A drone's rotor motors are screwed down on printed nylon mounts, and nylon creeps. I want a small insert round each motor screw that keeps the joint tight for years.

The screw is an M4 cap screw with a 7 mm head, tightened from below to 1.5 N m. It passes through a 5 mm nylon deck in a 6.3 mm hole and into the motor's aluminium base, which lies flat on the deck. Under the deck the screw's head sits in a well 9.5 mm across. The nylon itself must also be gripped, since it carries the rotor's 100 N of lift and 3 N m of torque. Expect rain, dust and steady vibration. With four screws to a motor and eight motors to an aircraft, we use 768 a year.

The joint has to close on metal yet still pinch the nylon. A plain tube would do only the first, so I turn a flanged sleeve from 6061 bar.

The shank is 4.85 mm long in a 5 mm deck. As the screw tightens, flange and motor squeeze the nylon by 0.15 mm, about 3 %, and then the shank's end seats on the motor. Creep then relaxes the nylon, and the screw only in part: it is about as stiff as the shank, so it loses half of what the nylon sheds, at most 0.8 of its 1.9 kN. The squeeze takes some 32 mm² × 50 MPa = 1.6 kN, so seating needs a test. Printed decks also vary by some 0.2 mm, which is more than the pinch: in a 4.8 mm deck a fixed 4.85 mm shank would stand 0.05 mm proud, and leave the nylon loose. So I have the printed decks measured before the sleeves are turned, and each mount's four shanks made 0.15 mm shorter than its own deck, to within 0.02 mm: 4.65 mm for that thin one. The four are bagged with their mount, since sleeves of different lengths look alike. The model shows the sleeve for a deck of just 5 mm.

The flange is 9 mm across, which fits the well and spreads the load beyond the 6.3 mm hole; it is 1.5 mm thick. The shank is 6 mm with a 4.3 mm bore. At 1.5 N m the screw pulls about 1.9 kN. On the chamfered end's 10 mm² that is at most 186 MPa, below the alloy's yield of about 275 MPa. The 0.2 mm chamfer leads the shank into its hole.

The model, in FreeCAD:

```python
"""Motor sleeve."""

import FreeCAD as App
import Part
from FreeCAD import Vector

HOLE = {3: 3.4, 4: 4.3, 5: 5.3}  # clearance holes
SLEEVE_D = {4: 6, 5: 8}  # sleeves for M4 and M5
SLEEVE_FLANGE = (9, 1.5)  # of those for M4
SLEEVE_PINCH = 0.15  # a motor's sleeves are so much shorter than the deck: its screws squeeze the nylon, and then seat on metal
PEDESTAL_GRIP = 5  # under the motor screws' heads; enter each mount's measured deck here, and the shank follows
BUSH_CHAMFER = 0.2
MOTOR_SHANK = (SLEEVE_D[4], PEDESTAL_GRIP - SLEEVE_PINCH)
shoulder = SLEEVE_FLANGE
shank = MOTOR_SHANK
bore = HOLE[4]

height = shoulder[1] + shank[1]
bush = Part.makeCylinder(shoulder[0] / 2, shoulder[1])
bush = bush.fuse(Part.makeCylinder(shank[0] / 2, height)).removeSplitter()
top_edges = [e for e in bush.Edges if e.CenterOfMass.z > height - 0.01]
bush = bush.makeChamfer(BUSH_CHAMFER, top_edges)
bush = bush.cut(Part.makeCylinder(bore / 2, height))

result = bush
Part.show(result)
```
